- Job: hang a gripper on the moving plate of an air slide, below it and to one side.
- Datum: the gripper's axis, seen from the front.
- Gripper: 56 mm round rear face. Three M4 bolts on a 44 mm circle, at 90°, 210° and 330°, reach 6 mm past that face.
- Slide plate: 20 mm wide, 54 mm tall and 10 mm thick, centred 25.5 mm to the left and 50 mm above the datum. Two M5 threads lie on its centre line, 50 and 72 mm above the datum.
- Gripper in front, slide plate behind; both faces must be parallel.
- Load: a stalled slide, 240 N along the gripper's axis.
- The line needs twelve a year.

Two parallel faces with an offset between them call for a flat plate. It is laser cut from 9.53 mm 6061-T6, so the stock's own faces give the parallelism, and then drilled, countersunk and tapped in a jig.

The lower corners are rounded to 27 mm, close to the gripper's own radius. From there the outline tapers upward, from 58 mm wide at the slide plate's lower edge to 21 mm at the top, which saves moving mass.

The stalled slide bends the plate where it leaves the slide plate's lower edge, 23 mm above the gripper's axis. Even if only a 21 mm strip carried it, 240 N x 23 mm would give 17 MPa in bending, and the 25.5 mm sideways offset about 13 MPa in twist.

The thickness also takes the full 6 mm reach of the gripper's M4 bolts in thread. Toward the slide, two countersunk M5 x 16 screws lie flush and enter its plate by 6.5 mm.

The model, in build123d:

```python
"""Far adapter."""

import math
from functools import cache
from build123d import *

Z = Vector(0, 0, 1)
CLEARANCE = {3: 3.4, 4: 4.5, 5: 5.5, 6: 6.6, 8: 9}
SUNK_HEAD = 2.24  # head over shank, ISO 10642
BAR_T = 9.53
PROFILE = 30
TWIN_T = 21
TWIN_W = 54
TWIN_TAPS = (0, 22)
HEAD_DROP = (22, 50)  # gripper axis under the slide plate's centre; this part takes the second
GRIP_D = 56
GRIP_PCD = 44
BOLT_ANGLES = (90, 210, 330)


def polar(r, angle):
    return r * math.cos(math.radians(angle)), r * math.sin(math.radians(angle))


def outline(corners, plane=Plane.XY):
    """A polygon of (u, v); a third number rounds that corner."""
    with BuildSketch(plane) as sketch:
        Polygon(*[c[:2] for c in corners], align=None)
        for u, v, *radius in corners:
            if radius:
                fillet(sketch.vertices().sort_by_distance((u, v, 0))[0], radius[0])
    return sketch.sketch


class Drilled(BasePartObject):
    """A stepped hole down from z = 0, as (diameter, depth) along its wall."""

    def __init__(self, *wall):
        points = [(0, 0), *wall] + ([(0, wall[-1][1])] if wall[-1][0] else [])
        face = Face(Wire.make_polygon([(d / 2, 0, -depth) for d, depth in points]))
        super().__init__(Solid.revolve(face, 360, Axis.Z), mode=Mode.SUBTRACT)


def through(d, length):
    Drilled((d, 0), (d, length))


def countersunk(d, length):
    Drilled((SUNK_HEAD * d, 0), (CLEARANCE[d], (SUNK_HEAD * d - CLEARANCE[d]) / 2), (CLEARANCE[d], length))


TWIN_OFFSET = (PROFILE + TWIN_T) / 2
BOLT_SPOTS = [polar(GRIP_PCD / 2, a) for a in BOLT_ANGLES]


def head_adapter(drop):
    r, out, top = GRIP_D / 2, TWIN_OFFSET + TWIN_T / 2, drop + TWIN_W / 2 + 3
    with BuildPart() as plate:
        extrude(outline([(r, -r, r - 1), (-out, -r, r - 1), (-out, top, 5), (TWIN_T - out, top, 10), (r, r / 2, r - 1)]), BAR_T, Z)
        with Locations(*[(x, y, BAR_T) for x, y in BOLT_SPOTS]):
            through(4, BAR_T)
        with Locations(*[(-TWIN_OFFSET, drop + y, BAR_T) for y in TWIN_TAPS]):
            countersunk(5, BAR_T)
    return plate.part


@cache
def make_far_adapter():
    return head_adapter(HEAD_DROP[1])


result = make_far_adapter()
```
